Please design the member that joins the seat tube to the head tube on a small child's balance bike. Measure from the foot of the seat tube's axis. The seat tube is steel, 28 mm across, 146 mm long, and leans back 17° from vertical. The head tube is steel, 33.7 mm across and 80 mm long, and leans back 19°; its middle is 204 mm ahead and 216 mm up. Two 16 mm stays come forward and join your part's sides about 41 mm ahead and 41 mm up.

The child steps over it, so 58 mm ahead its top may be no more than 106 mm up. The front tyre, 250 mm across, has its axle 294 mm ahead and 1 mm up; stay 12 mm clear. A kerb can push that axle up with 500 N, and we want a margin of 1.5 against yield. It lives outdoors. 30,000 a year.

A straight tube would pass too high where the child steps over, so this one leaves the seat tube square to it, 28 mm above its foot, runs low, then sweeps up and eases off again to meet the head tube. It is S235 tube, which welds readily to both neighbours, bent cold and painted after welding.

The section has flat sides and round edges, 40 mm deep and 30 mm wide, with a 1.2 mm wall. The kerb load acts 289 mm from the seat tube's face: 144 N·m over about 1,200 mm³ is 120 MPa, a margin of nearly 2. A round 30 mm tube of that wall would reach about 190 MPa and miss the margin.

Both bends have a 120 mm radius, three times the depth, so the thin wall doesn't buckle. Each end is coped to its neighbour's diameter, which gives the weld a close joint all round.

The model, in FreeCAD:

```python
"""Main tube.

The origin is the foot of the seat tube's axis. Z runs up that axis, not plumb, and -Y points
ahead, so the part lies here tipped 17° nose down from its place on the bike.
"""

import math

import FreeCAD as App
import Part
from FreeCAD import Vector

TYRE_D, WHEELBASE = 250, 500
HEAD_ANGLE = 71
FORK_OFFSET = 15
SEAT_ANGLE, SEAT_FOOT = 73, Vector(0, 44, 124)
HEAD_TUBE_D = 33.7
SEAT_TUBE_D = 28
MAIN_DEPTH, MAIN_WIDTH, MAIN_WALL, MAIN_BEND_R = 40, 30, 1.2, 120
MAIN_PATH = [Vector(0, -4, 28), Vector(0, -104, 28), Vector(0, -222, 143), Vector(0, -257, 158)]
SEAT = App.Placement(SEAT_FOOT, App.Rotation(Vector(1, 0, 0), SEAT_ANGLE - 90))
HEAD = App.Placement(
    Vector(0, -WHEELBASE / 2, TYRE_D / 2), App.Rotation(Vector(1, 0, 0), HEAD_ANGLE - 90)
) * App.Placement(Vector(0, FORK_OFFSET, 0), App.Rotation())


def coped(tube, *mates):
    """The tube with its ends cut to fit on other tubes, each (place, diameter)."""
    for place, d in mates:
        foot = place.multVec(Vector(0, 0, -500))
        axis = place.Rotation.multVec(Vector(0, 0, 1))
        tube = tube.cut(Part.makeCylinder(d / 2, 1000, foot, axis))
    return tube


def bent_line(points, r):
    """A wire through the points, with its corners rounded to radius r."""
    edges = []
    start = points[0]
    for before, corner, after in zip(points, points[1:], points[2:]):
        u = (before - corner).normalize()
        v = (after - corner).normalize()
        half = u.getAngle(v) / 2
        reach = r / math.tan(half)
        bend_start, bend_end = corner + u * reach, corner + v * reach
        middle = corner + (u + v).normalize() * (r / math.sin(half) - r)
        edges.append(Part.LineSegment(start, bend_start).toShape())
        edges.append(Part.Arc(bend_start, middle, bend_end).toShape())
        start = bend_end
    edges.append(Part.LineSegment(start, points[-1]).toShape())
    return Part.Wire(edges)


def main_sweep(inset):
    line = bent_line(MAIN_PATH, MAIN_BEND_R)
    r = MAIN_WIDTH / 2 - inset
    h = (MAIN_DEPTH - MAIN_WIDTH) / 2
    a, b, c, d, e, f = [
        MAIN_PATH[0] + Vector(x, 0, z)
        for x, z in [(r, h), (0, h + r), (-r, h), (-r, -h), (0, -h - r), (r, -h)]
    ]
    slot = Part.Wire(
        [
            Part.Arc(a, b, c).toShape(),
            Part.LineSegment(c, d).toShape(),
            Part.Arc(d, e, f).toShape(),
            Part.LineSegment(f, a).toShape(),
        ]
    )
    return line.makePipeShell([slot], True, False)


MAIN_MATES = [(App.Placement(), SEAT_TUBE_D), (SEAT.inverse() * HEAD, HEAD_TUBE_D)]

tube = main_sweep(0).cut(main_sweep(MAIN_WALL))

result = coped(tube, *MAIN_MATES).removeSplitter()
Part.show(result)
```
